- Three of these hold each cast aluminium end cap on the extruded aluminium barrel of a pneumatic drive.
- Datum: the floor of the counterbore in the cap. The counterbore is 15 mm across and 6.5 mm deep; the hole below it is 6.6 mm and 24 mm long.
- The barrel has an M6 thread from 24 to 44 mm below the datum.
- A foot is bolted over the edge of some counterbores, so nothing may stand above the cap's face.
- Load: up to 1.7 kN of pull on one screw, once in every double stroke, for millions of strokes.
- It is tightened with a hexagon key from outside.
- 18,000 a year.

The screw must clamp soft metal at both ends: a cast cap under its head and aluminium threads in the barrel. At 18,000 a year it is worth heading our own from 23MnB4, with rolled threads, hardened to class 8.8 and zinc plated.

The head is 12.5 mm wide. Over the 6.6 hole it covers 88 mm² of the cap, twice what a 10 mm head would, and it still has 1.25 mm a side in the counterbore. At 5.5 mm high it stays 1 mm below the face, clear of the foot. Its socket is 6 mm across flats and 3 deep.

The shank is 40 mm long, so 16 mm of thread engages the barrel, more than two and a half diameters, and 4 mm of thread stays free below the tip. The rolled thread is 22 mm long and starts 6 mm before the barrel. The pull of 1.7 kN is 85 MPa on the 20 mm² thread section.

The model, in CadQuery:

```python
"""Cap screw."""

import math
import cadquery as cq

M6_D = 6
CAP_SCREW_L = 40
CAP_SCREW_HEAD = 12.5
CAP_SCREW_HEAD_H = 5.5
CAP_SCREW_KEY = 6
CAP_SCREW_SOCKET = 3


def socket(body, key, depth, z=0):
    """Sinks a hexagon socket down from z."""
    hexagon = cq.Workplane("XY", origin=(0, 0, z)).polygon(6, key / math.cos(math.pi / 6))
    return body.cut(hexagon.extrude(-depth))


r, head = M6_D / 2, CAP_SCREW_HEAD / 2
shank = cq.Workplane("XY").circle(r).extrude(-CAP_SCREW_L).faces("<Z").edges().chamfer(0.6)
screw = (
    cq.Workplane("XY")
    .circle(head)
    .extrude(CAP_SCREW_HEAD_H)
    .faces("<Z").edges().fillet(0.3)
    .faces(">Z").edges().fillet(0.5)
    .union(shank)
    .edges("%CIRCLE")
    .filter(lambda e: abs(e.Center().z) < 1e-3 and abs(e.radius() - r) < 1e-3)
    .fillet(0.25)
)
screw = socket(screw, CAP_SCREW_KEY, CAP_SCREW_SOCKET, CAP_SCREW_HEAD_H)

result = screw
```
